Moving end of a spring-loaded phone clamp made as a 27 mm round bar. It carries one folding jaw. Datum: bar axis, x outward from the clamp's middle, y to the back, mm.
- Shut, it lands on the fixed part's end face at x 26.6.
- Two steel rods at y 0, z ±9.4 guide it over 36 mm of travel. Their ends reach 7.6 beyond that face: 2.8 shank, with a knurl 2.88 over its crests and 6 long. They must stay fixed in it.
- The jaw folds on a 1.6 pin along z at x 30.4, y -6.3. It leaves room for an eye 8.4 high and 2.2 round the pin. Only in front does its rubber pad, 6.8 wide there, reach to 1.75 from the pin's axis: it must rub on the eye, to hold the fold. Opened, its heel rests at y -4, out to x 33.7.
- A channel 13.3 wide runs down the bar's back and must continue.
- Worst load: a 60 N pull outward at the jaw's lip, at y -17, which levers 200 N on to the pin.
- 50,000 a year.

A hand's pull runs from the pin through this piece to the rods, so I start with those two joints.

Each rod presses into a 2.78 mm hole, 0.10 mm under the knurl's crests. At 30 N a rod, shear over the 6 mm knurl is 30/(π x 2.8 x 6) = 0.6 MPa. The pull's 17 mm offset adds 6 x 30 x 17/(2.8 x 7.6²) = 19 MPa of pressure in the holes. The holes are 8 mm deep, so the tips stop 0.4 mm short of the floor and the end face always lands first.

The eye is 8 mm high and 4 mm wide, with a 1.72 mm hole in which the pin turns freely. Its two walls, 1.14 mm each, carry 200 N at about 11 MPa. The jaw's heel rests on a flat beside it at y -4. The eye's round front, 2 mm from the pin's axis, squeezes the jaw's rubber by 0.25 mm.

I mould it in PC-ABS for toughness. An end cap beyond the jaw brings the length to 11.9 mm and has a shallow finger notch. Pockets beside the rod holes thin the walls there to about 1.4 mm, and one slide forms both. The web under the eye is still 3.6 mm thick and the cap about 3.2 mm, so these two may show sink marks.

The part in CadQuery (millimetres):

```python
"""Slider."""

import math
import cadquery as cq

DRAFT = 1
BAR_R = 13.5
BAR_RIGHT = 26.6
CAP_IN = 35.2
CAP_OUT = 38.5
SEAT_Y = -4
CAP_Y = -11.6
CHANNEL_HALF = 6.65
CAP_FLOOR = -0.4
CAP_EDGE = 0.4
ROD_Z = 9.4
ROD_SEAT = 2.78
ROD_SEAT_L = 8
PIN_X = 30.4
PIN_Y = -6.3
LUG_HALF = 4
LUG_HOLE = 1.72
LUG_R = 2


def polar(radius, degrees):
    return radius * math.cos(math.radians(degrees)), radius * math.sin(math.radians(degrees))


def slope(length, degrees):
    return length * math.tan(math.radians(degrees))


def bar(left, right):
    """A length of the round bar that the clamp is cut from, its ends drafted both ways from y = 0."""
    lean = slope(BAR_R + 1, 0.7)
    ends = (
        cq.Workplane("XY")
        .polyline([(left, 0), (left + lean, -BAR_R - 1), (right - lean, -BAR_R - 1), (right, 0), (right - lean, BAR_R + 1), (left + lean, BAR_R + 1)])
        .close()
        .extrude(BAR_R + 1, both=True)
    )
    return cq.Workplane("YZ", origin=(left - 1, 0, 0)).circle(BAR_R).extrude(right - left + 2).intersect(ends)


def channel(floor):
    """The channel down the clamp's back, with the round on its lips."""
    top = polar(BAR_R + 0.02, 38.5)
    return (
        cq.Workplane("YZ")
        .moveTo(floor, CHANNEL_HALF - 0.05)
        .lineTo(9.6, CHANNEL_HALF + 0.1)
        .threePointArc((10.5, 7.3), top)
        .lineTo(BAR_R + 1, top[1])
        .lineTo(BAR_R + 1, -top[1])
        .lineTo(top[0], -top[1])
        .threePointArc((10.5, -7.3), (9.6, -CHANNEL_HALF - 0.1))
        .lineTo(floor, 0.05 - CHANNEL_HALF)
        .close()
        .extrude(CAP_OUT + 1)
    )


def lug(x):
    """The eye that a jaw folds on."""
    sides = (
        cq.Workplane("YZ", origin=(x, 0, 0))
        .polyline([(SEAT_Y + 1, LUG_HALF + 0.04), (PIN_Y - 3, LUG_HALF - 0.04), (PIN_Y - 3, 0.04 - LUG_HALF), (SEAT_Y + 1, -LUG_HALF - 0.04)])
        .close()
        .extrude(LUG_R + 1, both=True)
    )
    pin = cq.Workplane("XY", origin=(x, PIN_Y, 0)).circle(LUG_HOLE / 2).extrude(LUG_HALF + 1, both=True)
    mouth = cq.Solid.makeCone(LUG_HOLE / 2, LUG_HOLE / 2 + slope(0.4, 40), 0.4, cq.Vector(x, PIN_Y, LUG_HALF - 0.3), cq.Vector(0, 0, 1))
    return (
        cq.Workplane("XY")
        .moveTo(x - LUG_R - 0.05, SEAT_Y + 0.5)
        .lineTo(x - LUG_R, PIN_Y)
        .threePointArc((x, PIN_Y - LUG_R), (x + LUG_R, PIN_Y))
        .lineTo(x + LUG_R + 0.05, SEAT_Y + 0.5)
        .close()
        .extrude(LUG_HALF + 1, both=True)
        .intersect(sides)
        .cut(pin)
        .cut(cq.Workplane(obj=mouth))
    )


def make_slider():
    slider = (
        bar(BAR_RIGHT, CAP_OUT)
        .edges()
        .filter(lambda e: e.geomType() != "LINE" and e.Center().x > CAP_OUT - 1)
        .fillet(CAP_EDGE)
    )

    # seat for the jaw, and the end cap
    plan = (
        cq.Workplane("XY")
        .polyline([(BAR_RIGHT - 1, SEAT_Y), (CAP_IN - 0.1, SEAT_Y), (CAP_IN + 0.1, CAP_Y), (CAP_OUT + 1, CAP_Y), (CAP_OUT + 1, BAR_R + 1), (BAR_RIGHT - 1, BAR_R + 1)])
        .close()
        .extrude(BAR_R + 1, both=True)
        .edges("|Z")
        .edges(cq.selectors.NearestToPointSelector((CAP_IN - 0.1, SEAT_Y, 0)))
        .fillet(1)
    )
    slider = slider.intersect(plan).cut(channel(CAP_FLOOR))

    # finger notch in the cap
    notch = cq.Workplane("ZX", origin=(CAP_IN, CAP_Y, 0)).rect(9.8, 5).extrude(0.5, taper=10)
    slider = slider.cut(notch).union(lug(PIN_X))

    # rod seats and coring
    seat = cq.Workplane("YZ", origin=(BAR_RIGHT, 0, ROD_Z)).circle(ROD_SEAT / 2).extrude(ROD_SEAT_L)
    mouth = cq.Workplane(
        obj=cq.Solid.makeCone(ROD_SEAT / 2 + slope(0.35, 40), ROD_SEAT / 2, 0.35, cq.Vector(BAR_RIGHT, 0, ROD_Z), cq.Vector(1, 0, 0))
    )
    pocket = (
        cq.Workplane("YZ", origin=(BAR_RIGHT, 0, 0))
        .polyline([(2.8, 8.1), (8, 8.1), (8, 9.1), (5.8, 10.7), (2.8, 11.6)])
        .close()
        .extrude(CAP_OUT - BAR_RIGHT - 2, taper=DRAFT)
    )
    for tool in (seat, mouth, pocket):
        slider = slider.cut(tool).cut(tool.mirror("XY"))
    return slider


result = make_slider()
```
